This piece carries a toy robot's two eyes and its nose. Datum: the top of the flange it stands on; x sideways, y back, z up.

- Foot: a cross of blades 2.6 mm thick, 9.44 mm over its ends and 12 mm high, tapering 0.6° a side; a blade 13 × 2.6 mm along x, 4.7 mm high; a 0.22 mm pip at the back, at z 2.3.
- Eyes: their stalks end in sockets 11.3 mm square at the mouth, which narrow by 0.6° a side and so grip what is pushed in. The axes rise at 45° to either side from x 0, z 26.7, and the mouths lie 7.1 mm out. Each back wall has a 2 mm hole, 5.6 mm from the mouth.
- Nose: a split 4.04 mm stem along y at z 26.7. Its flange rests at y −13.5, its 4.6 mm barbs catch 6.7 mm behind that, and its tip reaches 8.4 mm.

A held head loads it with 0.57 N m. All joints work by hand. 60,000 yearly.

Four joints point four ways, so the parting decides the shape. I part the neck across its middle and core it from front and back to a 1.4 mm web. One slide from below then forms the foot's socket, and plain ABS will do.

The socket is 9.4 mm square at its mouth and tapers with the cross. A 2.8 mm slot takes the long blade, which carries the torque, and a round window takes the pip.

The body, 14.5 mm wide, spreads to a 30 mm roof with two faces at 45°. On each stands a hollow plug, 11.24 mm square and 7 mm long, with a 0.22 mm pip at its back for the hole in the stalk.

The nose's tube has a 4 mm hole, then a ledge 6.7 mm in and a 5.2 mm room where the barbs can spread. A pin from behind forms that room. Low round marks and side seams finish the outside.

The part in CadQuery (millimetres):

```python
"""Neck."""

import cadquery as cq
from math import radians, sqrt, tan

WALL = 1.4
DRAFT, FIT_DRAFT = 1, 0.6
GRIP = 0.02
PIP_R, PIP_H, PIP_FOOT = 0.55, 0.22, 1.15
EDGE, LEAD_IN = 0.4, 0.3
FOOT_BLADE = 2.6
SPIGOT, SPIGOT_H, SOCKET = 13, 4.7, 9.4
NECK_W, NECK_H, EAVE, FORK_H, ROOF = 14.5, 19.7, 15, 26.7, 7.1
PLUG = 11.2
PLUG_L = 7
MARK, MARK_H, SIDE_MARK_Z, NECK_SEAM, NECK_SEAM_Z = 3, 0.2, 15.3, 0.6, 11.6  # round marks on the neck's front, sides and roof, and a seam down each side
NOSE_OUT, NOSE_BOSS, NOSE_STEM, NOSE_ROOM = 13.5, 7.6, 4, 5.2
FOOT_CLICK, STALK_CLICK, NOSE_CLICK = 2.3, 5.6, 6.7  # depth of each catch in its socket


def turned(*points):
    """A solid of revolution about z through (radius, z) points."""
    return cq.Workplane("XZ").polyline(points).close().revolve(360, (0, 0, 0), (0, 1, 0)).val()


def lean(height, draft=FIT_DRAFT):
    return height * tan(radians(draft))


def pip():
    """A low cone, proud of z = 0."""
    return turned((0, -0.08), (PIP_FOOT, -0.08), (PIP_R, PIP_H), (0, PIP_H))


def window(length):
    """A hole along +z for a pip to click into."""
    return turned((0, -0.5), (PIP_R + 2 * PIP_H, -0.5), (PIP_R + 2 * PIP_H + lean(length, DRAFT), length), (0, length))


FOOT_CATCH = cq.Location((0, SOCKET / 2 - lean(FOOT_CLICK), FOOT_CLICK), (-90, 0, 0))  # at the back of the neck


def make_neck():
    apex = FORK_H + ROOF * sqrt(2)
    inner = apex - WALL * sqrt(2)
    forks = [cq.Workplane(cq.Plane((0, 0, FORK_H), (side, 0, 1), (0, -1, 0))) for side in (1, -1)]
    catch, hole, ledge = pip(), window(2 * WALL), NOSE_OUT - NOSE_CLICK
    socket = turned((0, -WALL), (NOSE_ROOM / 2 + lean(ledge + WALL), -WALL), (NOSE_ROOM / 2, ledge), (NOSE_STEM / 2, ledge), (NOSE_STEM / 2 + lean(NOSE_CLICK - LEAD_IN), NOSE_OUT - LEAD_IN),
                    (NOSE_STEM / 2 + LEAD_IN, NOSE_OUT), (0, NOSE_OUT))

    # the roofed head, and the stem that runs up into it
    head = (
        cq.Workplane("XZ")
        .polyline([(-EAVE, NECK_H), (EAVE, NECK_H), (EAVE, apex - EAVE), (0, apex), (-EAVE, apex - EAVE)])
        .close()
        .extrude(NECK_W / 2, both=True, taper=DRAFT)
    )
    stem = (
        cq.Workplane("XZ")
        .center(0, (SPIGOT_H + FORK_H) / 2)
        .rect(NECK_W, FORK_H - SPIGOT_H)
        .extrude(NECK_W / 2, both=True, taper=DRAFT)
    )
    spigot = (
        cq.Workplane("XZ")
        .center(0, SPIGOT_H / 2 + 0.25)
        .rect(SPIGOT, SPIGOT_H + 0.5)
        .extrude(SPIGOT / 2, both=True, taper=DRAFT)
    )
    body = head.union(stem).union(spigot)

    for fork in forks:  # a plug for each eye stalk
        plug = (
            fork.center(ROOF + PLUG_L / 2 - 0.25, 0)
            .rect(PLUG_L + 0.5, PLUG + 2 * GRIP)
            .extrude(PLUG / 2 + GRIP, both=True, taper=0.5)
        )
        body = body.union(plug)
    reach = (ROOF + STALK_CLICK) / sqrt(2)
    for side in (1, -1):
        body = body.union(catch.moved(cq.Location((side * reach, PLUG / 2 + GRIP, FORK_H + reach), (-90, 0, 0))))

    # cored from front and back to a web in the middle
    depth = (NECK_W - WALL) / 2
    core_l = PLUG_L - 2 * WALL - 0.3
    cores = [
        cq.Workplane("XZ")
        .workplane(offset=NECK_W / 2)
        .polyline([(NECK_H + WALL - inner + 1, NECK_H + WALL), (inner - NECK_H - WALL - 1, NECK_H + WALL), (inner - NECK_H - WALL - 1, NECK_H + WALL + 1),
                   (0, inner), (NECK_H + WALL - inner + 1, NECK_H + WALL + 1)])
        .close()
        .extrude(-depth, taper=DRAFT)
    ]
    for fork in forks:
        cores.append(
            fork.workplane(offset=NECK_W / 2)
            .center(ROOF + 0.3 + core_l / 2, 0)
            .rect(core_l, PLUG - 2 * WALL)
            .extrude(-depth, taper=DRAFT)
        )
    for core in cores:
        body = body.cut(core).cut(core.mirror("XZ"))

    # socket for the nose, opened from behind up to the ledge for its barbs
    nose = cq.Location((0, 0, FORK_H), (90, 0, 0))
    boss = turned((0, 0), (NOSE_BOSS / 2 + 0.2, 0), (NOSE_BOSS / 2, NOSE_OUT), (0, NOSE_OUT))
    body = body.union(boss.moved(nose)).cut(socket.moved(nose))

    for side in (1, -1):
        for origin, normal in (
            ((side * NECK_W / 2, 0, SIDE_MARK_Z), (side, 0, 0)),
            ((side * (EAVE - MARK / 2), 0, apex - EAVE + MARK / 2), (side, 0, 1)),
        ):
            body = body.union(cq.Workplane(cq.Plane(origin, (0, 1, 0), normal)).circle(MARK / 2).extrude(MARK_H, both=True))
        seam = cq.Workplane("XY", origin=(side * NECK_W / 2, 0, NECK_SEAM_Z)).box(
            2 * MARK_H, NECK_SEAM, NECK_H - NECK_SEAM_Z, centered=(True, True, False)
        )
        body = body.union(seam)
    body = body.cut(
        cq.Workplane("XZ", origin=(0, -SPIGOT / 2, MARK / 2 + EDGE)).circle(MARK / 2).extrude(MARK_H, both=True)
    )

    for length, width, height in ((SOCKET, SOCKET, NECK_H), (NECK_W, FOOT_BLADE + 0.2, SPIGOT_H + 0.1)):  # socket and slot for the foot
        body = body.cut(cq.Workplane("XY").rect(length, width).extrude(height, taper=FIT_DRAFT))
    return body.cut(hole.moved(FOOT_CATCH))


result = make_neck()
```
